Belt tension on a brush drive is set by moving an idler roller, and I'd like one piece to do the moving and carry the roller's bearing.

Work from the outer face of the drive's arm. The arm is 6 mm thick, with one M5 thread for you. The bearing is 15 x 32 x 9 mm, centred 17 mm from that face; its inner ring stands still and has to be kept on. The roller round it starts 8 mm from the face and turns. A cover closes the space at 40 mm.

Belts arrive between 433 and 437 mm long, and each millimetre the roller moves takes up 0.8 mm of belt. The belt presses on the roller with up to 100 N. A mechanic sets it from below with an ordinary spanner, in a wet place. 400 a year.

The spread of 4 mm in belt length needs 4 / 0.8 = 5 mm of roller movement. A pin with its screw hole 2.5 mm off centre gives just that in half a turn, and the same screw locks it. At 100 N the belt tries to turn it with only 0.25 N m.

I start from 19 mm hexagon bar in 303 stainless, so the spanner flats need no milling. They remain as a 7 mm foot against the arm, 1 mm short of the roller. An 18 mm step then sets the bearing at 12.5 mm, which centres it at 17.

The journal is 14.98 mm, an easy fit for a ring that stands still, and a circlip groove behind it keeps the bearing on. The 5.5 mm hole leaves 1.9 mm of wall at that groove. At 24.5 mm long, the piece takes an M5 x 30 screw with 5.5 mm in the arm's thread.

The model, in CadQuery:

```python
"""Eccentric. Turned about its screw with a spanner, it moves the tensioner roller into the belt."""

from math import cos, radians
import cadquery as cq

SKIN = 1.5
CLEAR = {3: 3.4, 4: 4.5, 5: 5.5, 6: 6.6, 8: 9}  # ISO 273 medium
RING_SLIP = 0.02
LEAD = 0.5
WIDTH = 1700
END_X = WIDTH / 2
B6002 = (15, 32, 9, 20.4)  # 6002-2RS: bore, outside, width, inner ring
ARM_T = 6
ARM_GAP = 3
BRUSH_PULLEY_W = 19
BRUSH_SEAT_X = 865
ECCENTRIC_STEP, ECCENTRIC_L, ECCENTRIC_FOOT, ECCENTRIC_FLATS, THROW = 18, 24.5, 7, 19, 2.5  # takes belts from 433 to 437 long
CIRCLIP = (14.3, 1.1)
ARM_IN = END_X + ARM_GAP
ARM_OUT = ARM_IN + ARM_T
BRUSH_PULLEY_X = BRUSH_SEAT_X + SKIN

EASY_JOURNAL = (B6002[0] - RING_SLIP) / 2
ECCENTRIC_CORNERS = ECCENTRIC_FLATS / cos(radians(30))
ECCENTRIC_SEAT = BRUSH_PULLEY_X + (BRUSH_PULLEY_W - B6002[2]) / 2 - ARM_OUT  # the bearing lies under the belt's middle
ECCENTRIC_CLIP = ECCENTRIC_SEAT + B6002[2]
ECCENTRIC = [
    (0, 0),
    (ECCENTRIC_CORNERS / 2 - 1, 0),
    (ECCENTRIC_CORNERS / 2, 1),
    (ECCENTRIC_CORNERS / 2, ECCENTRIC_FOOT - 1),
    (ECCENTRIC_CORNERS / 2 - 1, ECCENTRIC_FOOT),
    (ECCENTRIC_STEP / 2, ECCENTRIC_FOOT),
    (ECCENTRIC_STEP / 2, ECCENTRIC_SEAT),
    (EASY_JOURNAL, ECCENTRIC_SEAT),
    (EASY_JOURNAL, ECCENTRIC_CLIP),
    (CIRCLIP[0] / 2, ECCENTRIC_CLIP),
    (CIRCLIP[0] / 2, ECCENTRIC_CLIP + CIRCLIP[1]),
    (EASY_JOURNAL, ECCENTRIC_CLIP + CIRCLIP[1]),
    (EASY_JOURNAL, ECCENTRIC_L - LEAD),
    (EASY_JOURNAL - LEAD, ECCENTRIC_L),
    (0, ECCENTRIC_L),
]

turned = cq.Workplane("XZ").polyline(ECCENTRIC).close().revolve(360, (0, 0), (0, 1))

eccentric = (
    cq.Workplane("XY")
    .polygon(6, ECCENTRIC_CORNERS)
    .extrude(ECCENTRIC_L)
    .intersect(turned)
    .moveTo(THROW, 0)
    .circle(CLEAR[5] / 2)
    .cutThruAll()
)

result = eccentric
```
